Forty foundry robots a year each need a ladle that dips up to 10 kg of aluminium from a bath at about 700 °C and pours it by turning about a level axis. It bolts to the upright face of a steel bracket with four M10 bolts, 137 and 169 mm behind that axis and 7 mm below and 24 mm above it, and hangs on two 8 mm pins that stand 18 mm proud, 153 mm behind and 12 mm below and 29 mm above; the cup's middle lies 120 mm out from the face, and the bracket stands on the right as one looks from cup to spout. The stream must leave within 30 mm of the axis, so that it stays put while pouring, and the ladle may reach 360 mm behind the axis and 250 mm below it.

Ten kilograms is 4.2 litres. A cup 220 mm across at the rim, 154 at the foot and 268 deep, all measured outside, holds about 4.5 litres up to its spout. The spout's lip lies 20 mm behind the axis and 13 below, so the stream leaves 24 mm from it.

Cast iron stands the heat and suits the round shape; a white wash keeps the melt off it. Sand casting needs only a small pattern. The cup's 7° taper lets that pattern draw, and a 62 mm radius inside the foot leaves no corner for metal to freeze in. The wall is 6 mm.

A solid lug carries the bolts. It is cast with 3 mm of stock and faced, then gets M10 threads 19 mm deep and 8.1 mm pin holes, so a new ladle hangs by itself while it is bolted. With 20 kg in all, 120 mm out, the upper bolts share 23.5 / 0.031 = 760 N.

The part in FreeCAD (millimetres):

```python
"""Ladle. The origin lies on the axis, at the cup's middle: x runs back, y toward the bracket, z up.
BRACKET_Y and LADLE_Y are places on the robot; only their difference counts here."""

import math
import FreeCAD as App
import Part
from FreeCAD import Vector

PITCH = {3: 0.5, 4: 0.7, 5: 0.8, 6: 1, 8: 1.25, 10: 1.5, 12: 1.75, 16: 2, 20: 2.5}
BRACKET_Y = -650
BRACKET_T = 12
LADLE_Y, CUP_X, CUP_R, CUP_FOOT_R, CUP_CORNER, CUP_DEPTH, CUP_LEAN, CUP_WALL, RIM_Z = -770, 232, 110, 77, 68, 268, 5.5, 6, 39
SPOUT = ((20, 31, 58), (160, 58, 80))  # x, half width and depth at its lip and inside the cup
LUG_X, LUG_Z, LUG_STOCK, LUG_BOLTS = (120, 186), -23, 3, [(x, z) for x in (137, 169) for z in (-7, 24)]
LUG_PINS, LUG_PIN_D, LUG_PIN_L = [(153, z) for z in (-12, 29)], 8, 30  # the ladle hangs on these while its bolts go in


def drilled(shape, places, d, depth):
    for x, z in places:
        shape = shape.cut(Part.makeCylinder(d / 2, depth, Vector(x, BRACKET_Y - LADLE_Y, z), Vector(0, -1, 0)))
    return shape


def tapped(shape, places, d, depth):
    """A blind thread, with its core hole two pitches deeper."""
    shape = drilled(shape, places, d, depth)
    return drilled(shape, places, d - PITCH[d], depth + 2 * PITCH[d])


def below(shape, z, y=200):
    """The part of the shape under height z and short of y."""
    return shape.common(Part.makeBox(400, y + 200, 300, Vector(0, -200, z - 300)))


def ladle_body(wall):
    """Cup and spout, that far inside the ladle's skin; they rise past the rim."""
    top, foot, corner = 20, wall - CUP_DEPTH, CUP_CORNER - wall
    r_top = CUP_R + (CUP_R - CUP_FOOT_R) * top / CUP_DEPTH - wall
    r_foot = CUP_FOOT_R + (CUP_R - CUP_FOOT_R) * wall / CUP_DEPTH - wall

    # the corner's arc runs from the flat foot to the conical side
    flare = math.atan2(r_top - r_foot, top - foot)
    half_angle = (math.pi / 2 + flare) / 2
    r_arc = r_foot - corner / math.tan(half_angle)

    def on_arc(angle):
        return Vector(0, r_arc + corner * math.cos(angle), foot + corner + corner * math.sin(angle))

    arc_start, arc_end = Vector(0, r_arc, foot), on_arc(-flare)
    section = Part.Wire([
        Part.LineSegment(Vector(0, 0, foot), arc_start).toShape(),
        Part.Arc(arc_start, on_arc(-half_angle), arc_end).toShape(),
        Part.LineSegment(arc_end, Vector(0, r_top, top)).toShape(),
        Part.LineSegment(Vector(0, r_top, top), Vector(0, 0, top)).toShape(),
        Part.LineSegment(Vector(0, 0, top), Vector(0, 0, foot)).toShape(),
    ])
    cup = Part.Face(section).revolve(Vector(0, 0, 0), Vector(0, 0, 1), 360)
    cup.Placement = App.Placement(Vector(CUP_X, 0, RIM_Z), App.Rotation(Vector(0, 1, 0), -CUP_LEAN))

    ellipses = []
    for x, half, depth in SPOUT:
        if wall > 0 and x == SPOUT[0][0]:
            x -= 1
        center = Vector(x, 0, RIM_Z + 6)
        ellipse = Part.Ellipse(center + Vector(0, 0, depth + 6 - wall), center + Vector(0, wall - half, 0), center)
        ellipses.append(Part.Wire([ellipse.toShape()]))
    spout = Part.makeLoft(ellipses, True, False)
    return cup.fuse(spout)


def lug_outline(inset, z):
    face = BRACKET_Y - LADLE_Y + LUG_STOCK
    x0, x1, y0, y1 = LUG_X[0] + inset, LUG_X[1] - inset, inset, face - inset
    return Part.makePolygon([Vector(x0, y0, z), Vector(x1, y0, z), Vector(x1, y1, z), Vector(x0, y1, z), Vector(x0, y0, z)])


def is_root(edge):
    """Where the lug's underside and its two flanks meet the cup and spout."""
    c, box = edge.CenterOfMass, edge.BoundBox
    if not (LUG_X[0] < c.x < LUG_X[1] and c.y > 10 and box.YMax < CUP_R and LUG_Z - 0.1 < c.z < RIM_Z - 1):
        return False
    return c.z < LUG_Z + 0.1 or not LUG_X[0] + 2 < c.x < LUG_X[1] - 2


def ladle_casting():
    """The ladle as cast, with stock on the face of its lug."""
    ladle = below(ladle_body(0), RIM_Z + 3)
    curves = [e for e in ladle.Edges if isinstance(e.Curve, Part.BSplineCurve)]
    ladle = ladle.makeFillet(4, [max(curves, key=lambda e: e.Length)])  # where the spout leaves the cup
    draft = (RIM_Z - LUG_Z) * math.tan(math.radians(1.2))
    lug = Part.makeLoft([lug_outline(0, RIM_Z), lug_outline(draft, LUG_Z)], True, False)
    ladle = ladle.fuse(lug)
    ladle = ladle.makeFillet(3, [e for e in ladle.Edges if is_root(e)])
    ladle = ladle.cut(ladle_body(CUP_WALL))
    return below(ladle, RIM_Z).removeSplitter()


ladle = below(ladle_casting(), RIM_Z + 1, BRACKET_Y - LADLE_Y)
ladle = tapped(ladle, LUG_BOLTS, 10, 19)
ladle = drilled(ladle, LUG_PINS, LUG_PIN_D + 0.1, LUG_PIN_L - BRACKET_T + 1)

result = ladle
Part.show(result)
```
